- A crane sling hangs on this pin when a complete transformer station is set down. There are four on the station, two on each of two opposite sides.
- It lies level and is held in two upright steel plates, whose holes are cut to suit it. Datum: outer face of the outer plate. That plate is 6 mm thick; the inner one lies from 70 to 80 mm inward.
- The station weighs up to 7 t. With uneven slings, two pins may carry all of it.
- The sling may bear anywhere up to 50 mm outside the datum, and must not slip off the end.
- The roof's edge, above the pins, stands 60 mm outside the datum. The sling must lean outward to clear it.
- The site leaves 300 mm beside the base.
- It stays on the station outdoors for life.
- Yearly need: 600.

Bending at the outer plate sets the diameter. Half of 7 t is 34.3 kN, and at 50 mm that makes 1.72 kN m. A 60 mm round has 21,200 mm³, so the stress is 81 MPa, about a quarter of the yield of S355. That leaves room for the jerk of a crane.

The shank runs 80 mm inward, to the back of the inner plate, so both plates hold it and it can be welded at each. Outside, a 90 mm head stands 15 mm proud of the shank all round and keeps the sling on. The head is 15 mm thick and ends 65 mm out, which leaves 50 mm for the sling.

Pin and head are turned in one piece from bar of the head's size, so no weld holds the head. A 2 mm chamfer on the inner end leads the pin into its holes, and another takes the sharp edge off the head's outer face.

The head's inner edge is rounded to a radius of 8 mm. The sling leans on it as it clears the roof, and a textile sling could be cut on a square edge. The radius leaves 7 mm of flat shoulder to stop the sling.

The part in CadQuery (millimetres):

```python
"""Lifting pin, drawn upright with its head up; on the station it lies level.

z = 0 is the outer face of the outer plate, and +Z points outward.
"""

import cadquery as cq

SKID_FLANGE = 80
LUG_D = 60
LUG_HEAD = (90, 15)
LUG_EDGE = 8  # radius of the head's inner edge, on which the sling leans
LUG_CENTRE = 10
LUG_OUT = 65


def make_lifting_pin():
    shank = (
        cq.Workplane("XY", origin=(0, 0, -SKID_FLANGE))
        .circle(LUG_D / 2)
        .extrude(SKID_FLANGE + LUG_OUT)
    )
    head = (
        cq.Workplane("XY", origin=(0, 0, LUG_OUT))
        .circle(LUG_HEAD[0] / 2)
        .extrude(-LUG_HEAD[1])
        .faces("<Z")
        .edges()
        .fillet(LUG_EDGE)
    )
    part = shank.union(head).faces("<Z or >Z").edges().chamfer(2)
    r = LUG_CENTRE / 2
    centre = (
        cq.Workplane("XZ")
        .polyline([(0, LUG_OUT - r), (r, LUG_OUT), (0, LUG_OUT)])
        .close()
        .revolve(360, (0, 0), (0, 1))
    )
    return part.cut(centre)  # the centre in the head


result = make_lifting_pin()
```
